When a breaker's pole interrupts up to 65 kA at 690 V, hot gas rises between the steel plates of its arc chute. This part lies across the top of the chute and cools the gas before it leaves.

Datum is the middle of the chamber's opening, which is 128 mm long and 80.6 mm wide at its narrowest. Two chute walls, 36 to 39 mm to each side of the middle, end 3 mm below the chamber's rim. A cover closes the rim. Its underside has two hollows, each from 4 to 36 mm off the middle line and from 56 mm in front to 60 mm behind; elsewhere it is flat.

Seventeen plates, 2.5 thick, stand across the chamber. Their top edges are 6.6 apart, centred on the datum, and end 2 mm below the chute walls' tops. They are live during the arc. The gas needs about 2500 mm² of passage. 60,000 a year.

Gas comes up through sixteen gaps, so the filter is a perforated plate with a row of holes over each gap. Ten holes in sixteen rows, each 4.5 in diameter at the top and 4.44 at the bottom, give 160 × 15.5 = 2480 mm² at their narrowest, which is near enough to 2500. Many small holes offer the gas more wall to cool on than a few large ones would.

The rows follow the plates' pitch of 6.6. Across, the holes are 6.5 apart, which leaves webs of 2. They keep within the cover's two hollows, so none is blocked, and a plain strip down the middle lies under the cover's rib.

The plate is 80.2 × 127.6, 0.2 clear of the chamber all round. At 3 thick it fills the step between walls and cover, which clamp it without screws.

A metal plate only 2 mm above the arc plates could bridge them. SMC insulates, and as a thermoset it doesn't melt. It is compression moulded with all its holes, which taper by 0.6° to release.

The model, in CadQuery:

```python
"""Arc filter. Lies on the chute's walls under the arc cover; its holes, each over a gap between plates and 2500 mm2 in all, cool the gas.
Z = 0 is its underside, 3 below the chamber's rim."""

import math

import cadquery as cq

SIDES = (-1, 1)
DRAFT = 0.6
FILTER_T = 3

hole = cq.Solid.makeCone(4.5 / 2 - FILTER_T * math.tan(math.radians(DRAFT)), 4.5 / 2, FILTER_T)

result = (
    cq.Workplane("XY")
    .box(80.2, 127.6, FILTER_T, centered=(True, True, False))
    .edges("|Z")
    .fillet(2)
    .pushPoints([(s * (7 + 6.5 * column), 6.6 * (row + 0.5)) for s in SIDES for column in range(5) for row in range(-8, 8)])
    .eachpoint(hole, combine="cut")
)
```
